Please design the holder for a ball bearing in the side of a robot's wrist fork. Count distances outward from the wrist centre, along the bearing's axis.

The fork's cheek has a Ø68 bore from 51 to its outer face at 59. Round it are eight M4 threads on Ø78, the first at 22.5°, on a boss of Ø90. The bearing, 35 × 47 × 7 mm, sits at 54 to 61 on a journal that ends at 64. Another bearing on the far side fixes the wrist endways, so this one must be free to float. Screw heads on the wrist turn inside the cheek's bore, out to 52. A belt runs past from 73 on. Radial load is up to 400 N. The holder must go in from outside. Yearly quantity: 300.

The bearing is smaller than the cheek's bore, so this ring fills the space between and centres one in the other. Both diameters must be concentric, which makes it a turned part, in C45 and blackened.

The spigot is 67.96 mm and reaches in to 53, 1 mm clear of the turning screw heads. The inner seat is 47.01 mm, so the outer ring can slide. The seat ends at 61.5, where a lip narrows to 43 mm. That leaves the bearing 0.5 mm to float, and the other side of the wrist alone sets its position.

A Ø88 flange, 5 mm thick, lies on the boss with eight M4 clearance holes. It ends at 64 and the screw heads at 68, 5 mm short of the belt.

CAD program (build123d, mm):

```python
"""Bearing cap."""

import math
from typing import NamedTuple
from build123d import *

STOCK = 3  # on cast faces that are machined
FIT = 0.04  # comes off the diameter of every spigot
SLIDE = 0.01  # the play of a bearing ring that must slide: g5 on a shaft, H6 in a bore
LEAD = 0.6  # lead-in chamfer where no other size is given; the cap's own are 0.5
PITCH = {2: 0.4, 3: 0.5, 4: 0.7, 5: 0.8, 6: 1, 8: 1.25, 10: 1.5, 12: 1.75, 16: 2}  # ISO coarse threads
CLEAR = {2: 2.4, 3: 3.4, 4: 4.5, 5: 5.5, 6: 6.6, 8: 9, 10: 11, 16: 18}
DRILL_POINT = 140
CUT = Mode.SUBTRACT


def polar(radius, angle):
    return radius * math.cos(math.radians(angle)), radius * math.sin(math.radians(angle))


def ring(pcd, count, start=0.0):
    return [polar(pcd / 2, start + 360 * k / count) for k in range(count)]


class Holes(NamedTuple):
    """Holes that go into a face. kind: drill, tap, ream, or seat (a bored fit with its lead-in)."""
    face: Plane
    spots: list
    d: float
    depth: float
    kind: str = "drill"
    through: bool = False
    sink: tuple = ()  # counterbore: diameter, depth
    fine: float = 0  # pitch of a fine thread

    @property
    def pitch(self):
        return self.fine or PITCH[self.d]

    @property
    def core(self):
        """The drill that goes first."""
        return round(self.d - self.pitch, 2) if self.kind == "tap" else self.d - 0.2 if self.kind == "ream" else self.d

    @property
    def drilled(self):
        """The depth of that drill's full diameter."""
        return self.depth + (0 if self.through else 2.5 * self.pitch if self.kind == "tap" else 1 if self.kind == "ream" else 0)

    def places(self, lift=0.0):
        """Where the screws or pins stand, lift above the face."""
        return [self.face.location * Pos(u, v, lift - (self.sink[1] if self.sink else 0)) for u, v in self.spots]


class Flat(NamedTuple):
    """A machined face: all that stands above it within width x length is taken off, to the given height."""
    face: Plane
    width: float
    length: float
    height: float = STOCK + 3
    radius: float = 0  # corners of a pocket; 0 where the cutter runs out


def half_section(profile, plane=Plane.XY):
    """The face to revolve about the plane's z, from (diameter, z) corners."""
    return Face(Wire.make_polygon([plane.from_local_coords((d / 2, 0, z)) for d, z in profile]))


def spin(profile, plane=Plane.XY, mode=Mode.ADD):
    revolve(half_section(profile, plane), Axis(plane.origin, plane.z_dir), mode=mode)


def broken(profile, size=LEAD):
    """A turned section, given anticlockwise, with its square outer corners chamfered."""
    out = []
    for a, b, c in zip(profile[-1:] + profile[:-1], profile, profile[1:] + profile[:1]):
        p, q = Vector((b[0] - a[0]) / 2, b[1] - a[1]), Vector((c[0] - b[0]) / 2, c[1] - b[1])
        if b[0] > 0 and p.normalized().cross(q.normalized()).Z > 0.99 and min(p.length, q.length) > 2.2 * size:
            p, q = p.normalized() * size, q.normalized() * size
            out += [(b[0] - 2 * p.X, b[1] - p.Y), (b[0] + 2 * q.X, b[1] + q.Y)]
        else:
            out.append(b)
    return out


def machine(*features):
    """Cuts flats, seats and holes into the part that is being built."""
    for f in features:
        if isinstance(f, Flat):
            extrude(slab(f.face, f.width, f.length, f.radius), amount=f.height, mode=CUT)
            continue
        over = STOCK if f.sink else 0
        mouth = [(f.d + 2 * LEAD, 0), (f.d, -LEAD)] if f.kind == "seat" else [(f.sink[0], over), (f.sink[0], -f.sink[1]), (f.d, -f.sink[1])] if f.sink else [(f.d, 0)]
        floor = [(f.d, -f.depth)]
        if f.through or f.kind == "seat":
            floor += [(0, -f.depth)]
        else:
            floor += [(f.core, -f.depth), (f.core, -f.drilled)] * (f.kind != "drill")
            floor += [(0, -f.drilled - f.core / 2 / math.tan(math.radians(DRILL_POINT / 2)))]
        tool = Solid.revolve(half_section([(0, over), *mouth, *floor]), 360, Axis.Z)
        add([tool.moved(f.face.location * Pos(u, v)) for u, v in f.spots], mode=CUT)


def slab(plane, width, length, radius=0.0, x=0.0, y=0.0):
    """A rectangle on the plane, with round corners if a radius is given."""
    with BuildSketch(plane) as sketch:
        with Locations((x, y)):
            RectangleRounded(width, length, radius) if radius else Rectangle(width, length)
    return sketch.sketch


class Wave(NamedTuple):
    """Strain wave reducer on its own crossed roller bearing. Output face on z = 0, input toward -z."""
    case: tuple
    output: float
    cup: float
    shaft: tuple  # outer corners of the input shaft, from the output end
    bore: float
    bolts: Holes
    taps: Holes

    @property
    def back(self):
        return self.case[-1][1]


J5_WAVE = Wave(((68 - FIT, -3), (68 - FIT, -23), (88, -23), (88, -29), (60, -29), (60, -36)), 54, 44, ((16, -6), (16, -37), (12 - FIT / 2, -37), (12 - FIT / 2, -57)), 0,
               Holes(Plane.XY.offset(-23), ring(78, 8, 22.5), 4.5, 6), Holes(Plane.XY, ring(36, 8, 22.5), 4, 8, "tap"))
FORK_SEAT = 59
CHEEK_BORE = 68
WRIST_BEARING = (35, 47, 7)
WRIST_BEARING_Z = 54
WRIST_SEAT = WRIST_BEARING[1] + SLIDE
FLOAT_Z = WRIST_BEARING_Z + WRIST_BEARING[2] + 0.5  # J5_WAVE, the reducer on the far side, locates the wrist with its own bearing, so the cap's shoulder stands back from the bearing
BEARING_CAP = broken([(WRIST_SEAT, 53), (CHEEK_BORE - FIT, 53), (CHEEK_BORE - FIT, FORK_SEAT), (88, FORK_SEAT), (88, 64), (43, 64), (43, FLOAT_Z), (WRIST_SEAT, FLOAT_Z)], 0.5)
BEARING_CAP_HOLES = Holes(Plane.XY.offset(64), J5_WAVE.bolts.spots, CLEAR[4], 64 - FORK_SEAT, through=True)

with BuildPart() as cap:
    spin(BEARING_CAP)
    machine(BEARING_CAP_HOLES)

result = cap.part
```
